This is the lower half of a two-link brace that holds a table leg open. One end turns on a 6 mm rivet in the leg. The other link is joined to it by a 6 mm rivet, the knee, 168 mm away. That upper link is 18 mm wide, 3 mm thick and 188 mm between pivots, and lies flat on top of yours.

Look from the upper link's side, with the leg rivet at the left. The brace must stop with the upper link turned 4° anticlockwise past straight; it folds clockwise. Your part has to provide that stop, and a light catch that a push on the knee overcomes. For the catch, the upper link has a 4.2 mm hole on its centre line, 44 mm beyond the knee. A player running into the table puts 420 N of compression through the brace. Indoor use, 20,000 a year.

The link is blanked from 3 mm strip and bent in a progressive die; it is 18 mm wide, 28.5 mm with the tang, and has 6.2 mm rivet holes. It runs 50 mm past the knee, and this tail carries both the stop and the catch.

The stop is a tang bent up beside the tail, 48 mm from the knee. There the upper link's edge lies 9 / cos 4° + 48 x tan 4° = 12.4 mm off the centre line; the tang's edge stands at 12.5, which leaves 0.1 mm of play. At 4° the knee sits 6.2 mm off the line of force, so 420 N presses on the tang with only 54 N.

The catch is a 0.5 mm high pip that drops into the upper link's hole. To pass, the tail springs aside over about 38 mm. If it gives the whole 0.5 mm itself, it sees about 330 MPa, so the steel is S355; S235 would take a set. The tang's inside bend radius is 6 mm, two thicknesses, to suit that steel. Finish is black zinc.

The model, in CadQuery:

```python
"""Left lower link."""

from math import cos, radians, sin, tan
import cadquery as cq

LINK_W = 18
LINK_T = 3
LINK_END = 11
LINK_R = 5
LOWER_L = 168
LOWER_TAIL = 50
PAST_STRAIGHT, STOP_REACH, STOP_W, STOP_H, STOP_BEND_R, STOP_PLAY = 4, 48, 7, 12, 6, 0.1  # the knee stops past straight against the edge of a tang
PIP_REACH = 44
PIP_D = 3
PIP_H = 0.5
RIVET_HOLE = 6.2
STOP_X, STOP_FACE = LOWER_L + STOP_REACH, LINK_W / 2 / cos(radians(PAST_STRAIGHT)) + STOP_REACH * tan(radians(PAST_STRAIGHT)) + STOP_PLAY
PIP = cq.Vector(LOWER_L + PIP_REACH * cos(radians(PAST_STRAIGHT)), PIP_REACH * sin(radians(PAST_STRAIGHT)))


def lower_link(tip, tip_r):
    """From the leg past the knee; the stop's tang runs beside the tail, as far as tip."""
    edge, end, relief, back = LINK_W / 2, LOWER_L + LOWER_TAIL, STOP_X - STOP_BEND_R - 2 * LINK_T, STOP_FACE + STOP_W
    return [(end, -edge, LINK_R), (end, edge, LINK_R), (relief, edge, LINK_T / 2), (relief, STOP_FACE, LINK_T / 2), (tip, STOP_FACE, tip_r),
            (tip, back, tip_r), (relief - STOP_W, back, LINK_R), (LOWER_L, edge, LINK_W), (-LINK_END, edge, LINK_R), (-LINK_END, -edge, LINK_R)]


def rounded(corners):
    points = [corner[:2] for corner in corners]
    outline = cq.Sketch().polygon(points + points[:1])
    for x, y, radius in corners:
        if radius:
            outline = outline.vertices(cq.selectors.NearestToPointSelector((x, y, 0))).fillet(radius).reset()
    return outline


def upturn(back, height, t, r):
    """Section of a flange bent up at the inside radius r, with its outer face at back."""
    root = back - r - 1.5 * t
    return rounded([(root, 0, 0), (back, 0, r + t), (back, height, 0), (back - t, height, 0), (back - t, t, r), (root, t, 0)])


def embossed(part, x, y, t, d, height):
    """The sheet with a cone pressed up from below."""
    cone = cq.Workplane(obj=cq.Solid.makeCone(d / 2 + height, d / 2, height))
    return part.union(cone.translate((x, y, t))).cut(cone.translate((x, y, 0)))


def plate(outline, t):
    return cq.Workplane("XY").placeSketch(rounded(outline)).extrude(t)


flange = (
    cq.Workplane("XZ", origin=(0, STOP_FACE, 0))
    .placeSketch(upturn(STOP_X, STOP_H, LINK_T, STOP_BEND_R))
    .extrude(-STOP_W)
)
rivet_holes = (
    cq.Workplane("XY")
    .pushPoints([(0, 0), (LOWER_L, 0)])
    .circle(RIVET_HOLE / 2)
    .extrude(LINK_T)
)

link = (
    embossed(plate(lower_link(STOP_X - STOP_BEND_R - LINK_T, 0), LINK_T), PIP.x, PIP.y, LINK_T, PIP_D, PIP_H)
    .union(flange)
    .faces(">Z")
    .edges("|X")
    .fillet(LINK_T / 2)
    .cut(rivet_holes)
)

result = link
```
